This wall closes the battery bay of a pallet stacker toward the mast. y is from the centreline, z from the floor, x toward the forks; 100 a year.
- Front face at x = 292; ram tubes start at x = 303.5.
- Side plates at y ±389, leg tops at z 80, frame top at z 918.
- Ledges meet the front at y ±238 to 389, z 910 to 918. Mast stays meet the back at y ±345 to 389, same height, each pulling toward the mast with up to 7 kN.
- 19 mm hose valves pass at y ±298, z 140.
- Cable grommets for 50 mm holes: (±250, 850), (65, 135).
- M5 for a fuse block at y 279 and 351, z 688 and 792; a hose tee at (11, 112), (−11, 168); a switch at (−83, 260), (−61, 320).
- M6 for a clear guard: (±195, 898).

The wall has to tie the frame together, take the mast's pull and carry small units on both faces. One flat S235 plate, 778 × 838 × 8, does all three. It is laser-cut and welded in, and needs no bends because neighbours brace it at the foot, the sides and the upper corners.

Each 7 kN pull enters at the height where a ledge butts against the other face. It goes straight through the 8 mm into the ledge, so the plate is hardly bent. A stay fixed between ledges would bend the wall instead.

Eight millimetres also gives an M6 screw eight turns of thread and an M5 ten, so every unit screws directly into the wall, without nuts that nobody could reach behind the rams. The valve holes are 30 mm, 5.5 clear all round. Two slots, 45 × 208 with 10 mm corners, are cut low at the sides. The threads are tapped in a jig after cutting.

The part in OpenSCAD (millimetres):

```openscad
// Rear wall.

$fn = 96;

AFT = 1;
FORE = -1;
SIDES = [-1, 1];
HALF = 400;
PANEL_T = 3;
PLATE_T = 8;
SIDE_OUT = HALF - PANEL_T;
SIDE_IN = SIDE_OUT - PLATE_T;
FRAME_TOP = 918;
REAR_WALL = [292, 300];
WALL_SLOT = [[305, 350], [212, 420], 10];
LEG_Z = [20, 80];
MAST_FOOT = 100;
PANE_SCREW_Y = 195;
PANE_SCREW_Z = [898, 1660];
RAM_Y = 298;
RAM_PORT_Z = 40;
// Each unit: the way it faces, its centre (y, z), its width and height
UNITS = [
    [FORE, [315, 740], [90, 120]],                  // Fuse block
    [FORE, [0, MAST_FOOT + RAM_PORT_Z], [40, 72]],  // Hose tee
    [AFT, [-72, 290], [40, 76]],                    // Mast switch
];
WAY_D = 50;
REAR_WALL_WAYS = [[-250, 850], [250, 850], [65, 135]];
VALVE_WAY = 30;

function span(half) = [-half, half];

function grid(us, vs) = [for (u = us, v = vs) [u, v]];

// Narrow units have two screws, at opposite corners; the others have four.
function unit_holes(size) =
    let (u = size[0] / 2 - 9, v = size[1] / 2 - 8)
    size[0] < 90 ? [[-u, -v], [u, v]] : grid(span(u), span(v));

// A rectangle with rounded corners.
module frame(us, vs, radius) {
    offset(r = radius)
        offset(delta = -radius)
            translate([us[0], vs[0]])
                square([us[1] - us[0], vs[1] - vs[0]]);
}

module holes(d, points) {
    for (point = points)
        translate(point)
            circle(d = d);
}

module unit_screws() {
    for (unit = UNITS)
        translate(unit[1])
            holes(5, [for (p = unit_holes(unit[2])) [unit[0] * p[0], p[1]]]);
}

// The wall seen from behind: y across, z up.
module profile() {
    difference() {
        translate([-SIDE_IN, LEG_Z[1]])
            square([2 * SIDE_IN, FRAME_TOP - LEG_Z[1]]);

        for (side = SIDES)
            scale([side, 1])
                frame(WALL_SLOT[0], WALL_SLOT[1], WALL_SLOT[2]);
        holes(WAY_D, REAR_WALL_WAYS);
        holes(VALVE_WAY, [for (side = SIDES) [side * RAM_Y, MAST_FOOT + RAM_PORT_Z]]);
        unit_screws();
        holes(6, grid(span(PANE_SCREW_Y), [PANE_SCREW_Z[0]]));
    }
}

translate([REAR_WALL[0], 0, 0])
    rotate([90, 0, 90])
        linear_extrude(height = PLATE_T)
            profile();
```
